This part hangs a two-wheel bogie on the side of a test rover's frame; two are needed a year, for dry, sandy use. Measured from the bogie's pivot, it takes a 24 mm pivot pin at the origin, 14 mm link studs 76 mm to each side and 115 mm up, 14 mm stop studs 40.7 mm to each side and 79.5 mm down, and M8 screws from the frame 42 mm to each side, 110 and 140 mm down; a cable guide needs two M4 threads 24.2 mm to each side and 130 mm up, and a cable clip an M6 thread on the frame side, 17 mm to one side and 149 mm up. The beam's near face is 35 mm outside the frame's mounting face, nothing may hang more than 190 mm below the pivot, and the wheels bring 1.1 kN upward, 155 mm outside the mounting face, and 1.84 kN lengthwise at the ground, 485 mm below the pivot.

The load has to pass from the pivot down to four screws, so I use one upright plate, milled from 6061-T6. It is 16 mm thick, which leaves 19 mm in front of the beam for the pins' collars and gives the M8 screws a full thread.

The weakest section is at the stop studs' holes. There the lengthwise thrust gives about 28 MPa in the plate's plane. The 155 mm overhang adds 170 N m of bending, 75 MPa, and 285 N m of twist, 73 MPa in shear: together about 165 MPa, against a yield of 275 MPa.

Two pockets, 11 mm deep, lighten the plate and leave a 5 mm floor. They open toward the frame, so the outer face stays whole for the collars. The plate is 124 mm wide at the frame and spreads to 188 mm at the link studs. Pivot and stud holes are bored in one set-up, because their spacing sets the bogie's motion.

CAD program (build123d, mm):

```python
"""Side bracket. The pivot's axis is x = y = 0, y is up, and the face on the frame lies on z = 0."""

import math
from collections import namedtuple
from build123d import *

SIDES = (-1, 1)
AXLE_PITCH = 640
BEAM_Z, BEAM_Y = 485, 455
LINK_RISE, LINK_ROOT = 115, 76  # links three quarters as long as the half beam keep a climbing axle on an upright line
PIN_INSET = 20  # the pins at the beam's ends lie this far from the middle of the posts that carry the wheels, toward the pivot
PITCH = {3: 0.5, 4: 0.7, 5: 0.8, 6: 1, 8: 1.25, 10: 1.5, 12: 1.5, 15: 1, 20: 1.5}  # ISO 261; fine from M12 on
CLEAR = {3: 3.4, 4: 4.5, 5: 5.5, 6: 6.6, 8: 9}  # ISO 273
DRILL_POINT, LEAD = 140, 0.5  # LEAD: chamfer at the mouth of every seat
STEER_BEARING = (30, 55, 13)
Taper = namedtuple("Taper", "bore d t cone cup race")  # ISO 355; cone and cup: the rings' widths
REAR_BEARING = Taper(bore=30, d=55, t=17, cone=17, cup=13, race=(44, 51))  # 32006, C0 44 kN; 20.5 kN at both rear wheels' peak
CENTRE_BEARING = STEER_BEARING
SHIELD_T = 0.3
Bogie = namedtuple("Bogie", "arm swing w stack seat collar rows")  # w: the beam's width; stack: over a pair of bearings; seat and collar: at the central pivot; rows: of screws in the beam's underside
SIDE_BOGIE = Bogie(arm=AXLE_PITCH / 2 - PIN_INSET, swing=30, w=40, stack=31.8, seat=CENTRE_BEARING[1:], collar=48, rows=(0,))
REAR_BOGIE = Bogie(arm=BEAM_Y - PIN_INSET, swing=25, w=60, stack=51.8, seat=(REAR_BEARING.d, REAR_BEARING.t + SHIELD_T), collar=56, rows=(-18, 18))  # wider, since its wheels' thrust twists it
BEAM_WALL = 3
BLOCK_H = 63
PIVOT_SPIGOT = 24
BRACKET_T = 16
BRACKET_W = 124
BRACKET_LOW = -170
BRACKET_TOP = 160
SIDE_POCKETS = [(86, 104, 104), (-95, 52, 126)]
BRACKET_POCKET_DEPTH = 11
CHEEK_T = 12
CHEEK_SCREW_Z = (29, 45)
BRACKET_BOLT_X = 42
STOP_WALL = 7
STOP_BORE = 14
STOP_REACH = 75
GUIDE_D, GUIDE_W, GUIDE_T, GUIDE_Z = 68, 12, 6, 144
BAR = 30
BASE_Z = 360
TRUNK_CLIP = 18
KNEE_CLIP = 13
Lined = namedtuple("Lined", "w t liner hole screw run arc")  # screw: from the bore's axis; run and arc: of the rubber
LINED_CLIPS = {KNEE_CLIP: Lined(12, 0.8, 1.5, 5.3, 14, 6.21, 290), TRUNK_CLIP: Lined(15, 1, 1.8, 6.4, 17, 7.85, 296)}  # DIN 3016, rubber-lined steel, for conduits
BEAM_UNDER = BLOCK_H / 2 + BEAM_WALL
X, Y, Z = Vector(1, 0, 0), Vector(0, 1, 0), Vector(0, 0, 1)
HANGING = (Align.CENTER, Align.CENTER, Align.MAX)


def at(x=0, y=0, z=0, up=Z, along=None):
    """A place whose z axis points along up."""
    up = Vector(up)
    return Location(Plane((x, y, z), along or (Y if abs(up.X) > 0.9 else X), up))


def outline(*corners, plane=Plane.XY):
    """A sketch through corners (u, v) or (u, v, radius)."""
    with BuildSketch(plane) as sketch:
        points = [c[:2] for c in corners]
        clockwise = sum((b[0] - a[0]) * (b[1] + a[1]) for a, b in zip(points, points[1:] + points[:1])) > 0
        Polygon(*points[::-1 if clockwise else 1], align=None)
        for u, v, size in (c for c in corners if len(c) > 2):
            corner = sketch.vertices().sort_by_distance((u, v, 0))[0]
            fillet(corner, size) if size > 0 else chamfer(corner, -size)
    return sketch.sketch


def bored(places, d, depth):
    """Flat-bottomed or through holes that go in against each place's z axis."""
    with Locations(*places):
        Cylinder(d / 2, depth, align=HANGING, mode=Mode.SUBTRACT)


def coned(places, d, bottom_d, depth, z=0):
    with Locations(*[p * Pos(0, 0, -z) for p in places]):
        Cone(bottom_d / 2, d / 2, depth, align=HANGING, mode=Mode.SUBTRACT)


def seat(places, d, depth):
    """A bore with a lead-in."""
    bored(places, d, depth)
    coned(places, d + 2 * LEAD, d, LEAD)


def drilled(places, d, depth):
    bored(places, d, depth)
    coned(places, d, 0, d / 2 / math.tan(math.radians(DRILL_POINT / 2)), depth)


def tapped(places, m, depth):
    """Blind threads, drilled two pitches deeper."""
    drilled(places, m - PITCH[m], depth + 2 * PITCH[m])
    bored(places, m, depth)


def under_beam(swing, reach, depth=0):
    """A place on or below the beam's underside at the end of its swing."""
    point = Vector(reach, -BEAM_UNDER - depth).rotate(Axis.Z, -swing)
    return point.X, point.Y


def stop_places(swing):
    x, y = under_beam(swing, STOP_REACH, STOP_WALL + STOP_BORE / 2)
    return [(s * round(x, 1), round(y, 1)) for s in SIDES]


LINK_STUDS = [(s * LINK_ROOT, LINK_RISE) for s in SIDES]
BRACKET_BOLTS = [(x, BASE_Z + z - BEAM_Z) for x in (-BRACKET_BOLT_X, BRACKET_BOLT_X) for z in (-BAR / 2, BAR / 2)]
GUIDE_SCREWS = [Rot(0, 0, s * 60) * at(0, (GUIDE_W - GUIDE_D) / 2, GUIDE_T) for s in SIDES]
BRACKET_CLIP = at(LINED_CLIPS[TRUNK_CLIP].screw, BRACKET_TOP - 11, 0, -Z)
CHEEK_SCREWS = [at(side * (BAR + CHEEK_T) / 2, s * z, BRACKET_T) for side in SIDES for s in SIDES for z in CHEEK_SCREW_Z]
bogie = SIDE_BOGIE
pockets = SIDE_POCKETS

flank = [(BRACKET_W / 2, BRACKET_LOW, 2), (BRACKET_W / 2, -20, 40), (LINK_ROOT + 2, LINK_RISE - 34, 12), (LINK_ROOT + 18, LINK_RISE - 14, 16), (LINK_ROOT + 18, LINK_RISE + 16, 16), (24, BRACKET_TOP, 12)]
with BuildPart() as piece:
    extrude(outline(*flank, *[(-x, *rest) for x, *rest in flank[::-1]]), BRACKET_T)
    with BuildSketch():
        for y, w, h in pockets:
            with Locations((0, y)):
                RectangleRounded(w, h, 8)
    extrude(amount=BRACKET_POCKET_DEPTH, mode=Mode.SUBTRACT)
    seat([at(z=BRACKET_T)], PIVOT_SPIGOT, BRACKET_T)
    seat([at(x, y, BRACKET_T) for x, y in LINK_STUDS + stop_places(bogie.swing)], STOP_BORE, BRACKET_T)
    bored([at(x, y, BRACKET_T) for x, y in BRACKET_BOLTS], 8, BRACKET_T)
    tapped([BRACKET_CLIP], 6, 11.5)
    if bogie is REAR_BOGIE:
        bored(CHEEK_SCREWS, CLEAR[6], BRACKET_T)
    else:
        bored([Pos(0, GUIDE_Z, BRACKET_T) * p for p in GUIDE_SCREWS], 4, BRACKET_T + GUIDE_T)

result = piece.part
```
